The heating hood of a table oven hangs from a square steel column, and the column must lift off by hand for transport. Design what it stands over.

The column is 37 mm square inside, with 1.5 mm corner radii. It rests on the oven's base sheet, which is our zero. One side has a 6.6 mm hole at height 41.5 for an M6 knob whose thread reaches 10.5 mm past the wall. From below, two M6 screws come up through the sheet, 10 mm either side of the centre, on a line parallel to the side with the knob and 0.5 mm nearer to it than the column's centre. They stand 9.5 mm out of it. An electrical inlet fills the column above height 80.

The hood overhangs away from the knob and tips the column with 3.5 Nm; a knock may make it 10. Up to 60 °C. 750 a year.

A solid block does this with three threads. It is 36 mm square, so the column drops over it with 1 mm of play in all, enough for a painted tube with a weld seam. The knob then pulls the column's wall flat against the block and takes the play out. Corners of 2 mm radius clear the tube's 1.5.

At 60 mm high it guides the column well past the knob's thread at 41.5 and still ends 20 mm below the inlet. The tight knob leaves 1 mm between the block and the far wall, so a knock of 10 Nm away from the knob prises the column over the block's top edge, 18.5 mm above the knob. That pulls the knob with up to 10 / 0.0185 = 540 N, which an M6 holds easily. At the foot the screws lie 18 mm from the block's edge, so they share 10 / 0.018 = 560 N, which is little for two M6.

All three threads are M6 and 14 mm deep, so one drill and one tap serve, and neither the screws nor the knob can bottom.

6061-T6 needs no paint inside the column. The block is sawn from bar, milled to size and tumbled to take off the edges.

The model, in FreeCAD:

```python
"""Column stub."""

import FreeCAD as App
import Part
from FreeCAD import Vector

PITCH = {2: 0.4, 2.5: 0.45, 3: 0.5, 4: 0.7, 5: 0.8, 6: 1, 8: 1.25, 10: 1.5, 12: 1, 16: 1, 24: 1.5}


def tapped(d, depth, location, down):
    """A blind thread from the location down, with its tap drill's hole below."""
    thread = Part.makeCylinder(d / 2, depth, location, down)
    drill = Part.makeCylinder((d - PITCH[d]) / 2, depth + 2 * PITCH[d], location, down)
    return thread.fuse(drill).removeSplitter()


OVEN_SHEET = 1.5
SKID_T = 20
OVEN_TOP = SKID_T + OVEN_SHEET
COLUMN = 40
COLUMN_WALL = 1.5
STUB_HEIGHT = 60
KNOB_Z = 63
STUB_SCREW = 10
STUB = COLUMN - 2 * COLUMN_WALL - 1

part = Part.makeBox(STUB, STUB, STUB_HEIGHT, Vector(-STUB / 2, -STUB / 2, 0))
part = part.makeFillet(2, [e for e in part.Edges if e.BoundBox.ZLength > STUB_HEIGHT / 2])
part = part.cut([
    tapped(6, 14, Vector(0, STUB_SCREW, 0), Vector(0, 0, 1)),
    tapped(6, 14, Vector(0, -STUB_SCREW, 0), Vector(0, 0, 1)),
    tapped(6, 14, Vector(STUB / 2, 0, KNOB_Z - OVEN_TOP), Vector(-1, 0, 0)),
])

result = part.removeSplitter()
Part.show(result)
```
